- Turning column of a handling robot. Datum: turning axis at floor level; X forward, Y left, Z up, mm.
- Below: drive output, face Z 265, pilot 270, twelve M12 on a 238 circle. Its fixed case, screw heads 352 across, needs covering down to about Z 214.
- On the axis: 200 mm gear up to Z 292, driven by the motor; 90 mm bearing from Z 296; 62 mm cable pipe above.
- Motor stand: face Z 335, 142 from the axis at 115°; pilot 114.3, four M12 on 200.
- Arm axis along Y at X 145, Z 540. Reducer on Y −50: pilot 284, sixteen M12 on 304. Motor on Y 24: pilot 114.3, four M12 on 200.
- Cable bracket: M8 at X −105, Y −200, −165, −130, Z 335.
- Shipping frame: M12 at X ±105, Y ±235, Z 277 and 315.
- Hard stops for the arm at +137° (forward) and −92° from upright, and for the turning axis. The arm's 40 mm buffers stand at Y −75, 222 up the arm from its axis, their faces 76 ahead of its centre line and 4 behind. The turning axis makes a full turn and stops against a lever on the base, Z 228 to 253, pivoted 342 behind the axis. The lever's tip reaches in to 192 from the axis at rest, but only to 218 when it is pushed aside as far as it goes, 29°; it must still be caught there.
- Peak torque: arm 7,840 N m, turning 4,550 N m.
- Grease inside, splash outside; 400 a year.

Two drives at right angles must stay true to each other under 7,840 N m and survive hard stops. One ductile iron casting does both, since a bolted upright would add a joint in the most loaded place. Sand casting suits 400 a year and this size.

The upright is narrowest near its foot, about 183 × 58 mm. There the arm's peak torque gives 7.84 × 10⁶ / (58 × 183² / 6) = 24 MPa. The outer of the two small tie holes lies 70 mm from the middle, where the plain stress is 24 × 70 / 91.5 = 18 MPa; the hole trebles that at its edge, to about 55 MPa. Common ductile iron yields at about 250 MPa. Two 22 mm gussets run up under the motor seat.

The gear rooms are cast in, and their pilots machined. A skirt hangs round the fixed case. Its mouth is cut to 358 mm, true to the pilot, because a cast wall could not be trusted to clear the 352 mm ring of fixed screw heads by 3 mm. The dog under the table and the two horns for the arm's stops are part of the casting, so no screw takes their shock.

The part in build123d (millimetres):

```python
"""Turret. S is the turning axis, L the arm axis."""

import math
from collections import namedtuple
from functools import cache
from build123d import *

SHOULDER_X, SHOULDER_Z = 145, 540
POSE_L = -39
RANGES = {"S": (-180, 180), "L": (-90, 135), "U": (-80, 206), "R": (-360, 360), "B": (-125, 125), "T": (-360, 360)}
OVERRUN = 2  # degrees from a software limit to its buffer
DRAFT = 1.5
STOCK = 3  # machining allowance on castings
LEAD_IN = 0.5
DOWEL = (6, 16)
HOME_PIN = (4, 6)  # a reamed hole on each side of every axis; at zero a two-pin gauge drops into both
PT_1_8, PT_1_4, PT_3_8 = 9.7, 13.2, 16.7  # JIS B 0203 pipe threads
PITCH = {3: 0.5, 4: 0.7, 5: 0.8, 6: 1, 8: 1.25, 10: 1.5, 12: 1.75, 16: 2, PT_1_8: 0.9, PT_1_4: 1.35, PT_3_8: 1.35}
CLEAR = {3: 3.4, 4: 4.5, 5: 5.5, 6: 6.6, 8: 9, 10: 11, 12: 13.5, 16: 17.5, 20: 22}
SINK = {4: 8, 5: 10, 6: 11, 8: 15, 10: 18, 12: 20, 16: 26}
Key = namedtuple("Key", "w h length sunk rise")  # DIN 6885: depth in the shaft, depth in the hub
KEY_35 = Key(10, 8, 45, 5, 3.3)
Plug = namedtuple("Plug", "name d rise reach")  # angled circular plugs
BIG_PLUG = Plug("Large power plug", 28, 52, 58)
Frame = namedtuple("Frame", "square plate pilot circle bolt shaft shoulder tip key end_screw cap plug")
FRAME_180 = Frame(180, 18, 114.3, 200, 12, 35, 6, 79, KEY_35, 8, 112, BIG_PLUG)
Cycloid = namedtuple("Cycloid", "name body flange carrier length case_top flange_top flange_foot circle bolt plate disc pins pin_circle pin throw module sun planet gear_w eccentric post bore bolts dowel kg")
S_UNIT = Cycloid("S reducer", 310, 356, 270, 108, 15, 53, 82, 334, 12, 38, 18, 52, 280, 9, 1.7, 2, 40, 41, 12, 46, 48, 68, ((12, 119, (6.5, 19.5)),), (122, 210), 56)
L_UNIT = Cycloid("L reducer", 284, 325, 245, 100, 12, 38, 63, 304, 12, 38, 16, 40, 256, 10, 2, 1.5, 17, 67, 12, 44, 50, 58, ((16, 86, (10,)), (10, 110, (7, 21))), (110, 60), 44)
CASE_BOLTS = 16
Flat = namedtuple("Flat", "name ratio carrier length case circle count inner_circle inner_count inner_first dowels shaft kg")
BEARINGS = {"6814": (70, 90, 10), "6813": (65, 85, 10), "6909": (45, 68, 12), "6807": (35, 47, 7), "6905": (25, 42, 9), "6805": (25, 37, 7), "6902": (15, 28, 7), "6802": (15, 24, 5)}
PIPE_SEAL = (62, 80, 10)
Buffer = namedtuple("Buffer", "d high stud stroke")
BIG_BUFFER = Buffer(40, 20, 10, 5)
Saddle = namedtuple("Saddle", "d span width t screw")
SMALL_SADDLE = Saddle(22, 42, 16, 1.5, 5)
BASE_TOP = 183
TURRET_Z, DISC_TOP, DRUM_TOP = 259, 290, 335
DISC_X, DISC_R, DRUM_R = -30, 216, 166
SKIRT_Z, SKIRT_R, SKIRT_WALL = 214, 185, 8
SKIRT_RELIEF = (358, 13)  # diameter and depth, cut true to the pilot where the skirt turns round the S case's screw heads
CARRIER_Z = BASE_TOP + S_UNIT.flange_foot
PAD_X, PAD_Y, PAD_W, PAD_TOP, PAD_HOLES = 105, 235, 40, 331, (277, 315)
UPRIGHT_R, UPRIGHT_NEAR, UPRIGHT_FAR, L_MOTOR_Y = 168, -50, 14, 24
EYE_Y, EYE_HOLES = (-33, -13), [(222, 712), (182, 729)]
CENTRE_TEETH = 98
S_PINION_TEETH = 44
CENTRE_GEAR_Z = 276
GEAR_ROOF = 296
CENTRE_RELIEF = 83
S_MOTOR_ANGLE = 115
DOG_X, DOG_D, DOG_LENGTH = 213, 44, 25  # cast on under the table
PIPE_SEAT = (308, DRUM_TOP - STOCK)
HOME_PAD_ANGLE, HOME_PAD_R, HOME_PAD_W = 258, 189, 48
SWITCH_DOG_ANGLE, SWITCH_PAD_R, SWITCH_PAD_W, SWITCH_DOG_HOLES = 188, 187, 16, (224, 246)  # two screws keep the threads for a zone switch's dog
LUG_R = 222
LUG_FRONT = 56
LUG_BACK = 16
L_STOP_Y = -75
SHELF_SCREWS = [(-PAD_X, y) for y in (-200, -165, -130)]
TURRET_SADDLE = (-188, 105)
SIDES = {"+X": Vector(1, 0, 0), "-X": Vector(-1, 0, 0), "+Y": Vector(0, 1, 0), "-Y": Vector(0, -1, 0), "+Z": Vector(0, 0, 1), "-Z": Vector(0, 0, -1)}
CUT = Mode.SUBTRACT


def polar(r, angle, centre=(0, 0)):
    return centre[0] + r * math.cos(math.radians(angle)), centre[1] + r * math.sin(math.radians(angle))


def circle_of(d, count, first=0, centre=(0, 0)):
    return [polar(d / 2, first + 360 * k / count, centre) for k in range(count)]


def point(axis, level, uv):
    """A sketch across X is drawn in (y, z), across Y in (x, z), across Z in (x, y)."""
    u, v = uv
    return Vector({"X": (level, u, v), "Y": (u, level, v), "Z": (u, v, level)}[axis])


def upward(edges):
    face = Face(Wire(edges))
    return face if face.normal_at().Z > 0 else -face


def outline(corners):
    """A sketch through corners (u, v) or (u, v, radius)."""
    runs = []
    for before, here, after in zip(corners[-1:] + corners[:-1], corners, corners[1:] + corners[:1]):
        p = Vector(here[:2])
        if len(here) == 2:
            runs.append([p])
            continue
        a, b = (Vector(before[:2]) - p).normalized(), (Vector(after[:2]) - p).normalized()
        half = math.acos(a.dot(b)) / 2
        reach = here[2] / math.tan(half)
        runs.append([p + a * reach, p + (a + b).normalized() * (here[2] / math.sin(half) - here[2]), p + b * reach])
    return joined(runs)


def joined(runs):
    """A sketch of corners (one point) and arcs (three points), with straight lines between them."""
    edges = []
    for run, following in zip(runs, runs[1:] + runs[:1]):
        if len(run) == 3:
            edges.append(Edge.make_three_point_arc(*run))
        if (Vector(run[-1]) - Vector(following[0])).length > 1e-6:
            edges.append(Edge.make_line(run[-1], following[0]))
    return upward(edges)


def wrapped(circles):
    """A sketch wrapped anticlockwise round circles (u, v, radius); a negative radius is a hollow."""
    normals = [math.degrees(math.atan2(b[1] - a[1], b[0] - a[0]) - math.acos((a[2] - b[2]) / math.dist(a[:2], b[:2]))) for a, b in zip(circles, circles[1:] + circles[:1])]
    runs = []
    for (u, v, r), start, end in zip(circles, normals[-1:] + normals[:-1], normals):
        sweep = (end - start) % 360 if r > 0 else -((start - end) % 360)
        runs.append([polar(r, start + sweep * f, (u, v)) for f in (0, 0.5, 1)])
    return joined(runs)


def oblong(u0, u1, v0, v1, r=0):
    return outline([(u, v, r) if r else (u, v) for u, v in ((u0, v0), (u1, v0), (u1, v1), (u0, v1))])


def square(side, r, centre=(0, 0)):
    return oblong(centre[0] - side / 2, centre[0] + side / 2, centre[1] - side / 2, centre[1] + side / 2, r)


def disc(d, centre=(0, 0)):
    return Pos(*centre) * Face(Wire.make_circle(d / 2))


def pad(axis, start, end, sketch, draft=0, mode=Mode.ADD):
    """Extrudes one sketch, or several, along an axis from start to end."""
    way = SIDES["+" + axis] * math.copysign(1, end - start)
    plane = Pos(point(axis, start, (0, 0))) * {"X": Plane.YZ, "Y": Plane.XZ, "Z": Plane.XY}[axis].location
    faces = [plane * face for face in (sketch if isinstance(sketch, list) else [sketch])]
    extrude([face if face.normal_at().dot(way) > 0 else -face for face in faces], abs(end - start), dir=way, taper=draft, mode=mode)


def spin(profile, axis="Z", centres=((0, 0),), mode=Mode.ADD):
    """Revolves a profile of (radius, level) corners, or a sketch of one, about an axis through each centre."""
    along, across = SIDES["+" + axis], SIDES["+Y" if axis == "X" else "+X"]
    sketch = profile if isinstance(profile, Face) else outline(profile)
    for centre in centres:
        origin = point(axis, 0, centre)
        revolve(Plane(origin, across, across.cross(along)).location * sketch, Axis(origin, along), mode=mode)


Holes = namedtuple("Holes", "kind up mouths d depth")


def holes(kind, side, level, centres, d, depth):
    return Holes(kind, SIDES[side], [point(side[1], level, c) for c in centres], d, depth)


def radial_holes(kind, angle, r, heights, d, depth, draft=0):
    """Toward the S axis; with draft, square to a pad that hangs from the turret's table."""
    lean = math.tan(math.radians(draft))
    return Holes(kind, Vector(*polar(1, angle), -lean).normalized(), [point("Z", z, polar(r - lean * (TURRET_Z - z), angle)) for z in heights], d, depth)


def dowel_holes(side, level, centres, pin=DOWEL):
    return holes("ream", side, level, centres, pin[0], pin[1] / 2 + 1)


def home_hole(side, level, centre):
    return holes("ream", side, level, [centre], *HOME_PIN)


def deburred(table, mouths, through):
    """Countersinks for the hole ends that lie open to the hand; through gives the length of the holes that are open at both."""
    ends = {f"{name} mouths": (table[name], 0) for name in (*mouths, *through)} | {f"{name} exits": (table[name], length) for name, length in through.items()}
    return {name: Holes("countersink", -h.up if length else h.up, [mouth - h.up * length for mouth in h.mouths], h.d + 2 * LEAD_IN, LEAD_IN) for name, (h, length) in ends.items()}


def tap_drill(h):
    return h.d - PITCH[h.d], h.depth + 3 * PITCH[h.d]


def machine(table):
    """Cuts a table of holes from the piece being built."""
    for h in table.values():
        r, over = h.d / 2, 0 if h.kind == "groove" else 0.5
        wall = [(r + LEAD_IN, over), (r + LEAD_IN, 0), (r, -LEAD_IN)] if h.kind == "seat" else [(r, over)]
        floor = [(r, 0), (0, -r)] if h.kind == "countersink" else [(r, -h.depth), (0, -h.depth)]
        if h.kind == "tap":
            core, deep = tap_drill(h)
            floor = [(r, -h.depth), (core / 2, -h.depth), (core / 2, -deep), (0, -deep)]
        tool = Solid.revolve(Plane.XZ.location * outline([(0, over)] + wall + floor), 360, Axis.Z)
        add([Plane(mouth, z_dir=h.up).location * tool for mouth in h.mouths], mode=CUT)


def tip_d(module, teeth):
    return module * (teeth + 2)


def discs(d, centres):
    return [disc(d, c) for c in centres]


def saddle_holes(saddle, centre, heading):
    return [polar(saddle.span / 2, heading + side, centre) for side in (90, -90)]


def edges_at(part, axis, level):
    """The edges that lie wholly in one plane across an axis."""
    k = "XYZ".index(axis)
    return [e for e in part.edges() if all(abs(tuple(e @ f)[k] - level) < 1e-3 for f in (0, 0.4, 1))]


def case_bolts(unit, first=0, centre=(0, 0)):
    return circle_of(unit.circle, CASE_BOLTS, first + 180 / CASE_BOLTS, centre)


def carrier_bolts(unit, size, first=0, centre=(0, 0)):
    """Three groups, between the crankshafts; first is the direction of a crankshaft."""
    return [polar(r, first + group + side * a, centre) for d, r, angles in unit.bolts if d == size for group in (60, 180, 300) for a in angles for side in (1, -1)]


def case_dowel(unit, first=0, centre=(0, 0)):
    """One diamond pin clocks each reducer's case to its link, and one its carrier."""
    return [polar(unit.circle / 2, first + (unit.dowels[0] if isinstance(unit, Flat) else 0), centre)]


def carrier_dowel(unit, first=0, centre=(0, 0)):
    r, angle = (unit.inner_circle / 2, unit.dowels[1]) if isinstance(unit, Flat) else unit.dowel
    return [polar(r, first + angle, centre)]


SHOULDER = (SHOULDER_X, SHOULDER_Z)
S_MOTOR_AT = polar(S_UNIT.module * (CENTRE_TEETH + S_PINION_TEETH) / 2, S_MOTOR_ANGLE)
TURRET_DRAINS = [(-215, -70), (-215, 70), (10, -190), (62, 181)]
PEDESTAL_HOLES = [(75, 355), (112, 350)]
L_CASE_BOLTS = case_bolts(L_UNIT, -90 - POSE_L, SHOULDER)


def motor_bolts(frame, centre=(0, 0)):
    return circle_of(frame.circle, 4, 45, centre)


def on_arm(lean, x, z):
    """Where a point of the lower arm lies on the turret, with the arm at that angle."""
    return polar(z, 90 - lean, polar(x, -lean, SHOULDER))


FRONT_STOP, BACK_STOP = RANGES["L"][1] + OVERRUN, RANGES["L"][0] - OVERRUN
FRONT_SEAT, BACK_SEAT = LUG_FRONT + BIG_BUFFER.high, LUG_BACK - BIG_BUFFER.high
TURRET_HOLES = {
    "carrier pilot": holes("seat", "-Z", TURRET_Z, [(0, 0)], S_UNIT.carrier, CARRIER_Z - TURRET_Z),
    "skirt relief": holes("sink", "-Z", SKIRT_Z, [(0, 0)], *SKIRT_RELIEF),
    "carrier dowel": dowel_holes("-Z", CARRIER_Z, carrier_dowel(S_UNIT, S_MOTOR_ANGLE)),
    "bearing seat": holes("seat", "-Z", GEAR_ROOF, [(0, 0)], BEARINGS["6814"][1], BEARINGS["6814"][2] + 0.2),
    "bearing relief": holes("sink", "-Z", GEAR_ROOF + 10, [(0, 0)], CENTRE_RELIEF, 2),
    "pipe seat": holes("seat", "-Z", PIPE_SEAT[0], [(0, 0)], PIPE_SEAL[0], PIPE_SEAT[1] - PIPE_SEAT[0] + 1),
    "motor base pilot": holes("seat", "+Z", DRUM_TOP, [S_MOTOR_AT], FRAME_180.pilot, 7),
    "S motor screws": holes("tap", "+Z", DRUM_TOP, motor_bolts(FRAME_180, S_MOTOR_AT), 12, 26),
    "carrier heads": holes("sink", "+Z", DRUM_TOP, carrier_bolts(S_UNIT, 12, S_MOTOR_ANGLE), SINK[12], 18),
    "carrier screws": holes("drill", "+Z", DRUM_TOP - 18, carrier_bolts(S_UNIT, 12, S_MOTOR_ANGLE), CLEAR[12], 54),
    "saddle": holes("tap", "+Z", DISC_TOP, saddle_holes(SMALL_SADDLE, TURRET_SADDLE, 90), 5, 11),
    "drains": holes("drill", "+Z", DISC_TOP, TURRET_DRAINS, 8, 33),
    "S grease inlet": holes("tap", "+Z", DRUM_TOP - STOCK, [(-80, -14)], PT_1_4, 14),
    "S grease way": holes("drill", "+Z", DRUM_TOP - STOCK, [(-80, -14)], 8, 38),
    "reducer pilot": holes("seat", "-Y", UPRIGHT_NEAR, [SHOULDER], L_UNIT.body, 39),
    "reducer screws": holes("tap", "-Y", UPRIGHT_NEAR, L_CASE_BOLTS, 12, 24),
    "reducer dowel": dowel_holes("-Y", UPRIGHT_NEAR, case_dowel(L_UNIT, -90 - POSE_L, SHOULDER)),
    "S home": radial_holes("ream", HOME_PAD_ANGLE, HOME_PAD_R, [SKIRT_Z + 16], *HOME_PIN, DRAFT),
    "switch dog": radial_holes("tap", SWITCH_DOG_ANGLE, SWITCH_PAD_R, SWITCH_DOG_HOLES, 5, SKIRT_WALL + 4, DRAFT),
    "L home": home_hole("+X", SHOULDER_X + UPRIGHT_R + 3, (-20, SHOULDER_Z)),
    "clamping holes": holes("drill", "-Y", UPRIGHT_NEAR, L_CASE_BOLTS[::2], 8, UPRIGHT_FAR - UPRIGHT_NEAR),
    "near shipping pads": holes("tap", "-Y", -PAD_Y, [(s * PAD_X, z) for s in (1, -1) for z in PAD_HOLES], 12, 18),
    "L motor pilot": holes("seat", "+Y", L_MOTOR_Y, [SHOULDER], FRAME_180.pilot, 33),
    "L motor screws": holes("tap", "+Y", L_MOTOR_Y, motor_bolts(FRAME_180, SHOULDER), 12, 20),
    "far shipping pads": holes("tap", "+Y", PAD_Y, [(s * PAD_X, z) for s in (1, -1) for z in PAD_HOLES], 12, 18),
    "L grease outlet": holes("tap", "+Y", UPRIGHT_FAR - STOCK, [polar(120, 90, SHOULDER)], PT_3_8, 22),
    "lifting eye": holes("drill", "-Y", EYE_Y[0], EYE_HOLES, 9, 22),
    "tie holes": holes("drill", "-Y", UPRIGHT_NEAR + STOCK, PEDESTAL_HOLES, 8, 60),
    "bracket screws": holes("tap", "+Z", DRUM_TOP, SHELF_SCREWS, 8, 16),
}
TURRET_BURRS = deburred(TURRET_HOLES, ("near shipping pads", "far shipping pads"),
                        {"drains": DISC_TOP - TURRET_Z, "lifting eye": EYE_Y[1] - EYE_Y[0], "tie holes": UPRIGHT_FAR - UPRIGHT_NEAR - 2 * STOCK})
SHIPPING_PADS = [outline([(x - PAD_W / 2 - 1, TURRET_Z), (x + PAD_W / 2 + 1, TURRET_Z), (x + PAD_W / 2 - 1, PAD_TOP, 5), (x - PAD_W / 2 + 1, PAD_TOP, 5)]) for x in (PAD_X, -PAD_X)]
L_MOTOR_PAD = square(FRAME_180.square + 4, 22, SHOULDER)


@cache
def turret_skin():
    near, far, cast_top = UPRIGHT_NEAR + STOCK, UPRIGHT_FAR - STOCK, DRUM_TOP - STOCK
    with BuildPart() as upright:
        pad("Y", near, far, wrapped([(62, 284, 10), (224, 284, 10), (283, 366, -46), (*SHOULDER, UPRIGHT_R + 3), (7, 366, -46)]))
        fillet(edges_at(upright, "Y", far), 8)
    with BuildPart() as skin:
        pad("Z", TURRET_Z, DISC_TOP, wrapped([(DISC_X, 0, DISC_R), (205, -45, 35), (205, 70, 35)]), DRAFT)
        fillet(edges_at(skin, "Z", DISC_TOP), 5)
        spin([(SKIRT_R - SKIRT_WALL, TURRET_Z), (SKIRT_R - SKIRT_WALL + 1, SKIRT_Z), (SKIRT_R - 1, SKIRT_Z), (SKIRT_R, TURRET_Z)])
        for angle, r, width in ((HOME_PAD_ANGLE, HOME_PAD_R, HOME_PAD_W), (SWITCH_DOG_ANGLE, SWITCH_PAD_R, SWITCH_PAD_W)):
            pad("Z", TURRET_Z, SKIRT_Z + 3, Rot(0, 0, angle) * oblong(SKIRT_R - 6, r, -width / 2, width / 2), DRAFT)
        pad("Z", TURRET_Z, TURRET_Z - DOG_LENGTH, wrapped([(SKIRT_R - 3, -18, 4), (DOG_X, 0, DOG_D / 2), (SKIRT_R - 3, 18, 4)]), DRAFT)
        spin([(0, DISC_TOP - 1), (DRUM_R + 10, DISC_TOP - 1), (DRUM_R + 10, DISC_TOP), (DRUM_R, DISC_TOP, 8), (DRUM_R - 8, cast_top, 10), (0, cast_top)])
        pad("Y", -PAD_Y, PAD_Y, SHIPPING_PADS)
        pad("Z", TURRET_Z, DRUM_TOP, square(FRAME_180.square + 6, 24, S_MOTOR_AT), DRAFT)
        pad("Z", cast_top - 4, DRUM_TOP, discs(26, SHELF_SCREWS), 5)
        add(upright.part)
        pad("Y", near, UPRIGHT_NEAR, disc(2 * UPRIGHT_R, SHOULDER))
        pad("Y", far, L_MOTOR_Y, L_MOTOR_PAD)
        for x in (132, 200):  # gussets under the L motor
            pad("X", x, x + 22, outline([(0, 285), (98, 285), (92, 345, 30), (0, 448)]))
        pad("Y", *EYE_Y, outline([(140, 690), (238, 660), (238, 745, 12), (158, 745, 12)]))
        for lean, seat, way in ((FRONT_STOP, FRONT_SEAT, 1), (BACK_STOP, BACK_SEAT, -1)):
            root = math.sqrt((UPRIGHT_R + 12) ** 2 - seat ** 2)
            horn = [(*on_arm(lean, seat, LUG_R + 24), 4), (*on_arm(lean, seat + way * 28, LUG_R + 20), 6)]
            pad("Y", L_STOP_Y - BIG_BUFFER.d / 2, 2, outline([(*on_arm(lean, seat, root), 2), *horn, (*on_arm(lean, seat + way * 44, root), 4)]))
            pad("Y", near + 2, 0, outline([on_arm(lean, seat + way * x, z) for x, z in ((2, root - 30), (2, LUG_R + 12), (26, LUG_R + 12), (64, root - 30))]))
    return skin.part


@cache
def turret_room():
    """The gear rooms of S and L."""
    with BuildPart() as room:
        gear_r = tip_d(S_UNIT.module, CENTRE_TEETH) / 2 + 4
        spin([(0, TURRET_Z - 1), (gear_r, TURRET_Z - 1), (gear_r, GEAR_ROOF, 3), (28, GEAR_ROOF), (28, DRUM_TOP + 6), (0, DRUM_TOP + 6)])
        pad("Z", CENTRE_GEAR_Z - 4, DRUM_TOP + 6, disc(102, S_MOTOR_AT))
        rough = L_UNIT.body / 2 - STOCK
        spin([(0, UPRIGHT_NEAR - 6), (rough, UPRIGHT_NEAR - 6), (rough, -8, 3), (52, -8), (52, L_MOTOR_Y + 6), (0, L_MOTOR_Y + 6)], "Y", [SHOULDER])
    return room.part


with BuildPart() as turret:
    add(turret_skin())
    chamfer([edge for y in (-PAD_Y, L_MOTOR_Y, PAD_Y) for edge in edges_at(turret, "Y", y)], LEAD_IN)
    add(turret_room(), mode=CUT)
    machine(TURRET_HOLES | TURRET_BURRS)

result = turret.part
```
